Rear cover for a servo motor's encoder: it keeps out drips and anchors the encoder lead. 20,000 a year, about 90 °C, flame-retardant.

Datum: the frame's rear face on the shaft axis; depths run rearward.

- Frame: 40 mm square. Mounting screws with 7 mm heads pass 23 mm from the axis at 45° and 225°.
- Gasket on the frame: 1 mm thick, to be squeezed by 20%.
- Metal posts at ±(9, −15), ending at 16.5 mm, tapped M2.5.
- Encoder plug and its wires: to 30 mm deep.
- Lead: 6 mm, through the −x wall at y 4.9, 25 mm deep. Its soft bush grips a 2.5 mm wall with a 7.5 mm square hole, corners R2.5; its collar is 9 mm square.
- Cable tie on the lead, just inside the bush: head 4.4 mm wide and long, reaching 6.3 mm rearward from the lead's axis. It must not twist or move inward.
- The motor may stand on this cover. Room: 43 mm deep.

A deep thin box with bosses and a side hole is a moulding. Glass-filled V0 PBT stays stiff at 90 °C and meets the flame need.

The walls are 1.6 mm thick with 0.5° of draft, and follow the frame with round corners where the mounting screws pass. The cover is 32.2 mm high. Two bosses stop on the metal posts and leave 0.8 mm for the gasket, so the screws can't overtighten it.

The screw heads sit 3.3 mm below the rear face. A 2.1 mm head stays 1.2 mm under it, and the motor stands flat. The corners there are scooped out, 1.7 mm deep at the screws.

A raised land, 9.6 mm wide and 0.9 mm proud, brings the wall to the bush's 2.5 mm. One slide forms the square hole.

On the floor, two ribs leave 4.7 mm for the tie's head and stop it twisting. It is drawn outward over a 25° ramp, 0.6 mm high, whose steep back then stops it moving inward.

CAD program (FreeCAD, mm):

```python
"""Encoder cover. Origin on the cover's own rear face, 33 mm behind the frame's; z runs toward the frame."""

import FreeCAD as App
import Part
from FreeCAD import Vector
from math import copysign, radians, sqrt, tan

HALF = 20
CORNER_R = 6
CORNER_SHIFT = 1.8  # the round corners are struck from beyond the axis: the 7 mm heads of ISO 4762 M4 screws pass along the whole body
SEAM_Z = 33
CAST_DRAFT = 1
COVER_POSTS = [(9, -15), (-9, 15)]
POST_Z = 16.5
COVER_GASKET = (1, 0.8)  # free and squeezed
COVER_H = SEAM_Z - COVER_GASKET[1]
COVER_WALL = 1.6
COVER_DRAFT = 0.5
COVER_EDGE_R = 2
NOTCH_FLAT = (6, 10.5, 12)  # two rear corners are scooped at the screws: the flat runs from x to x, and from y outward
NOTCH_DEPTH, NOTCH_CORNER = 1.7, 0.8  # at the screw, and beyond it at the corner
NOTCH_SLOPE, NOTCH_R = 25, 4  # of its ramps, and the radius that blends them
HEAD_SEAT = (5.7, 3.3)  # the counterbores for the screws' heads: diameter, depth
COVER_BOSS_D, COVER_WEB = 5.2, (0.9, 3.7)
BUSH_Y, BUSH_Z = 4.9, 8
LAND = (9.6, 0.9, 2)  # the raised flat from the bush up to the cover's open rim: width, height, radius of its lower corners
BUSH_HOLE = (7.5, 2.5)  # square, so that the bush can't turn: side, corner radius
BUSH_LIP = (0.6, 1.4)  # overlap behind the wall, length
BUSH_WALL_X = -HALF + (COVER_H - BUSH_Z) * tan(radians(COVER_DRAFT))
BUSH_SQUEEZE = 0.15  # against the hole, the wall and the lead
LIP_X = BUSH_WALL_X + COVER_WALL - BUSH_SQUEEZE
TIE_HEAD = (4.4, 3.5)
TIE_X = LIP_X + BUSH_LIP[1]  # where its head stops on the bush
TIE_POCKET = (1.1, 5, 0.15)  # rib, top, play; the head runs in between two ribs on the cover's floor, which hold it against twist
TIE_CATCH = (0.6, 0.4, 0.5, 25)  # on its way it rides over a catch, which holds it against push: height, room behind the head, land, slope
Z_AXIS = Vector(0, 0, 1)


def polygon(points):
    """A closed wire through the points."""
    return Part.makePolygon(points + points[:1])


def outline(inset, z, shift=CORNER_SHIFT):
    """The body's section at z, moved inward by inset. The round corners are struck from shift beyond the axis."""
    h, r, c = HALF - inset, CORNER_R - inset, HALF - CORNER_R
    big, small = (h + shift) * sqrt(0.5) - shift, c + r * sqrt(0.5)
    edges = []
    for s in (1, -1):
        edges += [
            Part.Arc(Vector(s * h, -s * shift, z), Vector(s * big, s * big, z), Vector(-s * shift, s * h, z)).toShape(),
            Part.makeLine(Vector(-s * shift, s * h, z), Vector(-s * c, s * h, z)),
            Part.Arc(Vector(-s * c, s * h, z), Vector(-s * small, s * small, z), Vector(-s * h, s * c, z)).toShape(),
            Part.makeLine(Vector(-s * h, s * c, z), Vector(-s * h, s * shift, z)),
        ]
    return Part.Wire(edges)


def cover_notch(lift):
    """The scoop in the rear corner at +x, -y, raised by lift."""
    (x0, x1, y), run, far = NOTCH_FLAT, 1 / tan(radians(NOTCH_SLOPE)), HALF + 5
    seat, corner = lift + NOTCH_DEPTH, lift + NOTCH_CORNER
    turns = [(x0 - NOTCH_DEPTH * run, lift), (x0, seat), (x1, seat), (x1 + (seat - corner) * run, corner)]
    points = [(-far, -1), (far, -1), (far, corner), *turns[::-1], (-far, lift)]
    wave = Part.Face(polygon([Vector(px, 0, pz) for px, pz in points])).extrude(Vector(0, -far, 0))
    middles = [Vector(px, -far / 2, pz) for px, pz in turns]
    wave = wave.makeFillet(NOTCH_R, [e for e in wave.Edges if any((e.CenterOfMass - m).Length < 0.01 for m in middles)])
    points = [(-far, -1), ((seat + 1) * run - y, -1), (-y - run, seat + 1), (-far, seat + 1)]
    ramp = Part.Face(polygon([Vector(0, py, pz) for py, pz in points])).extrude(Vector(far, 0, 0))
    return wave.common(ramp)


def cover_skin(wall=0):
    """The cover's outer body, or with wall the room inside it."""
    narrowing = (COVER_H - wall) * tan(radians(COVER_DRAFT))
    skin = Part.makeLoft([outline(wall, COVER_H), outline(wall + narrowing, wall)], True, True)
    notch = cover_notch(wall)
    skin = skin.cut(notch).cut(notch.rotated(Vector(0, 0, 0), Z_AXIS, 180)).removeSplitter()
    sides = [f for f in skin.Faces if f.BoundBox.ZMax > COVER_H - 1]
    edges = [e for f in sides for e in f.Edges if e.BoundBox.ZMax < COVER_H / 2]
    return skin.makeFillet(COVER_EDGE_R - 0.7 * wall, edges)


def bush_square(x, side, radius):
    """A rounded square about the encoder lead, on the plane at x."""
    half, flat = side / 2, side / 2 - radius
    middle = flat + radius * sqrt(0.5)
    edges = []
    for c, s in ((1, 0), (0, 1), (-1, 0), (0, -1)):
        start, end, bend, last = [
            Vector(x, BUSH_Y + c * u - s * v, BUSH_Z + s * u + c * v)
            for u, v in ((half, -flat), (half, flat), (middle, middle), (flat, half))
        ]
        edges += [Part.makeLine(start, end), Part.Arc(end, bend, last).toShape()]
    return Part.Wire(edges)


def cover_land():
    """The raised flat that carries the bush; it leans and narrows with the cover's draft."""
    width, height, radius = LAND
    bottom = BUSH_Z - width / 2
    x0, x1 = -HALF - height, -HALF + COVER_WALL - 0.3
    half = width / 2 + BUSH_WALL_X + HALF
    sections = []
    for z in (COVER_H, bottom):
        d = (COVER_H - z) * tan(radians(COVER_DRAFT))
        sections.append(polygon([
            Vector(x0 + d, BUSH_Y - half + d, z),
            Vector(x1 - d, BUSH_Y - half + d, z),
            Vector(x1 - d, BUSH_Y + half - d, z),
            Vector(x0 + d, BUSH_Y + half - d, z),
        ]))
    land = Part.makeLoft(sections, True, True)
    corners = [e for e in land.Edges if e.BoundBox.ZMax < bottom + 0.01 and e.BoundBox.YLength < 0.01]
    return land.makeFillet(radius, corners)


def boss_section(x, y, z, grow=0):
    """A boss and the web that ties it to the wall, moved outward by grow."""
    r, half, s = COVER_BOSS_D / 2 + grow, COVER_WEB[0] / 2 + grow, copysign(1, y)
    root, end = y + s * sqrt(r**2 - half**2), y + s * (COVER_WEB[1] + grow)
    a, b = Vector(x + half, root, z), Vector(x - half, root, z)
    c, d = Vector(x - half, end, z), Vector(x + half, end, z)
    return Part.Wire([
        Part.Arc(a, Vector(x, y - s * r, z), b).toShape(),
        Part.makeLine(b, c),
        Part.makeLine(c, d),
        Part.makeLine(d, a),
    ])


def rib_section(x0, x1, y, z, r):
    """A slot with its round ends struck from x0 and x1."""
    a, b = Vector(x0, y - r, z), Vector(x1, y - r, z)
    c, d = Vector(x1, y + r, z), Vector(x0, y + r, z)
    return Part.Wire([
        Part.makeLine(a, b),
        Part.Arc(b, Vector(x1 + r, y, z), c).toShape(),
        Part.makeLine(c, d),
        Part.Arc(d, Vector(x0 - r, y, z), a).toShape(),
    ])


(seat_d, seat), (rib, rib_top, play) = HEAD_SEAT, TIE_POCKET
catch_h, room, land, slope = TIE_CATCH
pocket, catch_x, foot = TIE_HEAD[0] + 2 * play, TIE_X + TIE_HEAD[0] + room, COVER_WALL - 0.2
crest = COVER_WALL + catch_h
mouth_x = catch_x + land + (crest - foot) / tan(radians(slope))

cover = cover_skin().fuse(cover_land()).removeSplitter()
cover = cover.cut(cover_skin(COVER_WALL)).removeSplitter()

# Two bosses, tied to the wall, stop on the metal posts and so set the gasket's squeeze
boss_z = seat - 0.3
grow = (POST_Z - boss_z) * tan(radians(COVER_DRAFT))
bosses = [
    Part.makeLoft([boss_section(x, y, POST_Z), boss_section(x, y, boss_z, grow)], True, True)
    for x, y in COVER_POSTS
]
cover = cover.multiFuse(bosses).removeSplitter()

# The screws' heads lie sunk in them, on a full wall
head_h = seat - NOTCH_CORNER + 0.1
heads = []
for x, y in COVER_POSTS:
    head = Part.makeCone(seat_d / 2 + 1.2, seat_d / 2 + 1.1, head_h, Vector(x, y, seat + COVER_WALL - head_h))
    heads.append(head.rotated(Vector(x, y, 0), Z_AXIS, copysign(90, y)))  # its seam lies in the wall
cover = cover.multiFuse(heads).removeSplitter()
for x, y in COVER_POSTS:
    cover = cover.cut(Part.makeCone(1.35, 1.5, POST_Z - seat, Vector(x, y, seat)))
    cover = cover.cut(Part.makeCone(seat_d / 2 + 0.05, seat_d / 2, seat, Vector(x, y, 0)))

side, radius = BUSH_HOLE
grow = 5 * tan(radians(COVER_DRAFT))
bush_hole = Part.makeLoft(
    [bush_square(TIE_X, side, radius), bush_square(TIE_X - 5, side + 2 * grow, radius + grow)], True, True
)
cover = cover.cut(bush_hole).removeSplitter()

# The channel for the head of the lead's tie, open along the lead, and its ramped catch
x0, x1 = TIE_X + 1 + rib / 2, mouth_x - rib / 2
top_r = rib / 2 - (rib_top - foot) * tan(radians(CAST_DRAFT))
ribs = [
    Part.makeLoft([rib_section(x0, x1, y, foot, rib / 2), rib_section(x0, x1, y, rib_top, top_r)], True, True)
    for y in (BUSH_Y - (pocket + rib) / 2, BUSH_Y + (pocket + rib) / 2)
]
cover = cover.multiFuse(ribs).removeSplitter()
catch_y = BUSH_Y - (pocket + rib) / 2
catch = Part.Face(polygon([
    Vector(catch_x, catch_y, foot),
    Vector(mouth_x, catch_y, foot),
    Vector(catch_x + land, catch_y, crest),
    Vector(catch_x + (crest - foot) * tan(radians(CAST_DRAFT)), catch_y, crest),
])).extrude(Vector(0, pocket + rib, 0))
cover = cover.fuse(catch).removeSplitter()

result = cover
Part.show(result)
```
